A shelf of controllers, about 20 kg with its wiring, hangs in a bay of an electrical cabinet and needs a bearer under each end, 300 a year in all. Each bearer runs from the rear face of a 50.8 mm wide upright, 38.1 mm behind the cabinet's front, to the sheet back wall at 560.4 mm, and the shelf's underside lies on it 542.7 mm above the floor. The shelf reaches from 172 to 440 mm behind the front and has holes for M4 screws at 199.2 and 399.2 mm, 10 mm into the bay from the upright's flank; its downward folds begin 24 mm from that flank. The load is steady, and the air is dry.

What is wanted is a short beam that also takes the shelf's screws. Flat steel bar, 38.1 x 9.53 mm, does both; it is sawn to 522.3 mm, drilled, tapped, welded in and powder coated with the frame.

The bar lies flat. 18 mm of its width is behind the upright, where its end is welded, and 20.1 mm stands out into the bay, which stops 3.9 mm short of the shelf's folds.

Half the shelf is 98 N. Taken at mid-span on plain supports, it gives 98 x 0.522/4 = 12.8 N m, or 22 MPa on a section modulus of 577 mm³, and a sag of about 0.5 mm.

The thickness also lets the two M4 holes be tapped straight through, so nobody has to reach under the shelf with a nut. They lie evenly about the bar's middle, so the same piece, turned half round, serves the other end.

The part in build123d (millimetres):

```python
"""Shelf bearer."""

from typing import NamedTuple
from build123d import *

UP = (0, 0, 1)
RIGHT = (1, 0, 0)
CUT = Mode.SUBTRACT
PITCH = {2.5: 0.45, 3: 0.5, 4: 0.7, 5: 0.8, 6: 1, 8: 1.25, 10: 1.5, 12: 1.75}  # ISO coarse threads
CLEAR = {2.5: 2.9, 3: 3.4, 4: 4.5, 4.8: 5.5, 5: 5.5, 6: 6.6, 8: 9}  # clearance drills
SINK = {2.5: 5.5, 3: 6.5, 4: 8, 5: 10, 6: 11, 8: 14}  # counterbores


class Room(NamedTuple):
    """The box that a piece or a feature fills. A piece's origin is the low corner of its room."""
    x0: float
    x1: float
    y0: float
    y1: float
    z0: float
    z1: float

    @property
    def at(self):
        return Pos(self.x0, self.y0, self.z0)

    @property
    def size(self):
        return (self.x1 - self.x0, self.y1 - self.y0, self.z1 - self.z0)

    @property
    def mid(self):
        return Vector(self.x0 + self.x1, self.y0 + self.y1, self.z0 + self.z1) / 2

    def grown(self, x=0, y=0, z=0):
        return Room(self.x0 - x, self.x1 + x, self.y0 - y, self.y1 + y, self.z0 - z, self.z1 + z)

    def but(self, **faces):
        return self._replace(**faces)


class Screws(NamedTuple):
    """A pattern of like screws: where their heads sit, and the grip that they pass before the thread."""
    standard: str
    m: float
    length: float
    grip: float
    places: list

    @property
    def name(self):
        return f"{self.standard} {'' if self.standard == 'TAPPING' else 'M'}{self.m}x{self.length}"

    @property
    def piece(self):
        return self.name.replace(self.standard, {CAP: "Cap screw", BUTTON: "Button screw", PAN: "Pan screw", TAPPING: "Tapping screw"}[self.standard])

    def repeated(self, frames):
        return self._replace(places=on(frames, *self.places))

    def within(self, room):
        return self._replace(places=[place for place in self.places if room.x0 < place.position.X < room.x1])


CAP, BUTTON, PAN, TAPPING = "ISO4762", "ISO7380", "ISO7045", "TAPPING"


def facing(way, x, y, z):
    """A place whose z axis points that way; on a wall its y axis points up."""
    return Location(Plane((x, y, z), x_dir=RIGHT if way[2] else (-way[1], way[0], 0), z_dir=way))


def screws(standard, m, length, grip, way, xs, ys, zs):
    """Screws at every crossing of these coordinates."""
    xs, ys, zs = (v if isinstance(v, (list, tuple)) else [v] for v in (xs, ys, zs))
    return Screws(standard, m, length, grip, [facing(way, x, y, z) for x in xs for y in ys for z in zs])


def on(frames, *places):
    """These places in each of the frames."""
    return [frame * place for frame in frames for place in places]


def pair(middle, apart):
    return (middle - apart / 2, middle + apart / 2)


SKIN = 1.52
STOUT = 2.28
PLATE_10 = 9.53
WIDTH = 1500
DEPTH = 600  # of the cabinet
X0, X1 = pair(0, WIDTH)
POST = 50.8
RAIL = 38.1
BAY_X0 = X0 + POST
REAR_Y = DEPTH - RAIL
WALL_Y = REAR_Y - SKIN  # inner face of the back skins
SHELF_Z = 545
SHELF_BEARER = Room(BAY_X0 - 18, BAY_X0 - 18 + RAIL, RAIL, WALL_Y, SHELF_Z - STOUT - PLATE_10, SHELF_Z - STOUT)
SHELF_SCREW_SPAN = 200
SHELF_SCREWS = screws(BUTTON, 4, 8, STOUT, UP, BAY_X0 + 10, pair(SHELF_BEARER.mid.Y, SHELF_SCREW_SPAN), SHELF_Z)


def datum(room):
    """Features are placed by the layout's sizes, while the piece keeps its origin at its own corner."""
    return Locations(room.at.inverse())


def section_plane(axis, at):
    """The sketch plane across an axis; its own axes are the next two (x: y, z; y: z, x; z: x, y)."""
    return {"x": Plane.YZ, "y": Plane.ZX, "z": Plane.XY}[axis].offset(at)


def block(room, mode=Mode.ADD, r=0, axis="z"):
    """A block or a pocket, with the edges along the axis rounded by r."""
    k = "xyz".index(axis)
    u, v, mid = (k + 1) % 3, (k + 2) % 3, tuple(room.mid)
    with BuildPart(mode=Mode.PRIVATE) as feature:
        with BuildSketch(section_plane(axis, room[2 * k])), Locations((mid[u], mid[v])):
            RectangleRounded(room.size[u], room.size[v], r) if r else Rectangle(room.size[u], room.size[v])
        extrude(amount=room.size[k])
    add(feature.part, mode=mode)


def barrel(d, z0, z1, *places, mode=Mode.ADD):
    """A cylinder along the z axis of each place."""
    with Locations(*[place * Pos(Z=(z0 + z1) / 2) for place in places or [Pos()]]):
        Cylinder(d / 2, abs(z1 - z0), mode=mode)


def bore(d, z0, z1, *places):
    barrel(d, z0, z1, *places, mode=CUT)


def clearance(*patterns, sunk=0):
    """Clearance holes for screws, counterbored if their heads are sunk so deep."""
    for s in patterns:
        bore(CLEAR[s.m], -s.grip, 0, *s.places)
        if sunk:
            bore(SINK[s.m], 0, sunk, *s.places)


def tapped(*patterns, through=0):
    """Tapped holes: the thread runs two pitches past the screw's tip and the drill two more, or both go through so thick a wall."""
    for s in patterns:
        end = s.grip + through if through else s.length + 2 * PITCH[s.m]
        bore(s.m, -end, -s.grip, *s.places)
        if not through:
            bore(round(s.m - PITCH[s.m], 1), -end - 2 * PITCH[s.m], -end, *s.places)


room = SHELF_BEARER
holes = ()
threads = [SHELF_SCREWS]

with BuildPart() as plate, datum(room):
    block(room)
    clearance(*holes)
    tapped(*threads, through=min(room.size))

result = plate.part
```
